- Holds the thin mast of a drone's satellite receiver on a round arm stub. Each aircraft has two feet; one stays free for a second antenna. 400 a year.
- Datum: the stub's axis. The mast stands square to it.
- Stub: 55 diameter. M2.5 threads point outward at 24° to each side of the mast, both in the mast's plane across the stub.
- Mast: tube of 5 x 3, with a flat 0.5 deep along its lowest 16. The flat faces along the stub and sets the compass's heading, so the mast may not turn. Its end stands 4 above the stub.
- A 2 mm lead runs down inside the mast and on into the stub.
- Load: a 5 N knock at the receiver, 124 above the stub.
- Outdoors.

A saddle, a D-shaped socket and a cross hole meet in one small piece, and only 400 are needed. Nylon powder printing makes all three without tooling.

The saddle is 2.5 thick and 14 long, and spans 33° to each side of the mast, past the screws at 24°. A 12 mm boss rises 19 above the stub and holds the mast over 15 mm. At the mast's end it carries 5 × 120 / 164 = 3.7 MPa, little for PA12.

The socket copies the flat with 0.1 for adhesive, so the mast goes in one way round only. Until the adhesive sets, it can still turn up to 8.5° either way: line the receiver up with the aircraft's nose and hold it there. A 3 mm hole below it lets the lead through.

A 2.2 tapping screw bears on the flat. A small pad on the boss lengthens its thread to 5.2. The pad ends 1.2 under the head of a 6.5 screw, so that the tip presses before the head seats. Such a screw may be 0.8 short, which still leaves 0.4 under its head; with a pad 0.7 longer, the head would seat with the tip 0.3 off the flat.

CAD program (CadQuery, mm):

```python
"""Mast foot. A saddle for a stub, whose axis is x."""

import math
import cadquery as cq

GLUE = 0.1  # bond line
CLEAR = {2: 2.4, 2.2: 2.6, 2.5: 2.9, 3: 3.4, 4: 4.5, 5: 5.3}  # clearance holes
PILOT = {2.2: 1.7}  # holes for tapping screws
STUB_D = 55
MAST_D = 5
MAST_BORE = 3
MAST_FLAT = 0.5  # it gives the compass its heading
FOOT_D, FOOT_H, FOOT_SEAT, FOOT_SCREW_ANGLE, MAST_SCREW_Z = 12, 19, 4, 24, 13


def polar(radius, angle):
    return radius * math.cos(math.radians(angle)), radius * math.sin(math.radians(angle))


MAST_SCREW = cq.Vector(MAST_D / 2 - MAST_FLAT + 6.5, 0, STUB_D / 2 + MAST_SCREW_Z)


def mast_end(play):
    """The mast's section where it has its flat."""
    flat = MAST_D / 2 - MAST_FLAT + play
    return (
        cq.Sketch()
        .circle(MAST_D / 2 + play)
        .push([(flat - MAST_D, 0)])
        .rect(2 * MAST_D, 2 * MAST_D, mode="i")
    )


sector = (
    cq.Workplane("YZ")
    .polyline([(0, 0), polar(STUB_D, 90 - FOOT_SCREW_ANGLE - 9), polar(STUB_D, 90 + FOOT_SCREW_ANGLE + 9)])
    .close()
    .extrude(FOOT_D / 2 + 1, both=True)
)
column = (
    cq.Workplane("XY", origin=(0, 0, STUB_D / 2 - 1))
    .circle(FOOT_D / 2)
    .extrude(FOOT_H + 1)
    .faces(">Z")
    .chamfer(1)
)
# the screw may be 0.8 short, and must still press on the flat
boss = cq.Workplane("YZ", origin=MAST_SCREW - cq.Vector(1.2, 0, 0)).circle(2.6).extrude(-4)
stub = cq.Workplane("YZ").circle(STUB_D / 2).extrude(10, both=True)

foot = (
    cq.Workplane("YZ")
    .circle(STUB_D / 2 + 2.5)
    .extrude(FOOT_D / 2 + 1, both=True)
    .intersect(sector)
    .union(column)
    .union(boss)
    .cut(stub)
)

for side in (-1, 1):
    foot = foot.cut(
        cq.Workplane("XY", origin=(0, 0, STUB_D / 2 + 3))
        .circle(CLEAR[2.5] / 2)
        .extrude(-4)
        .rotate((0, 0, 0), (1, 0, 0), side * FOOT_SCREW_ANGLE)
    )

mast = cq.Workplane("XY", origin=(0, 0, STUB_D / 2 + FOOT_SEAT)).placeSketch(mast_end(GLUE)).extrude(FOOT_H)
bore = cq.Workplane("XY", origin=(0, 0, STUB_D / 2 + FOOT_H)).circle(MAST_BORE / 2).extrude(-(FOOT_H + 1))
pilot = cq.Workplane("YZ", origin=MAST_SCREW).circle(PILOT[2.2] / 2).extrude(-8)

result = foot.cut(mast).cut(bore).cut(pilot)
```
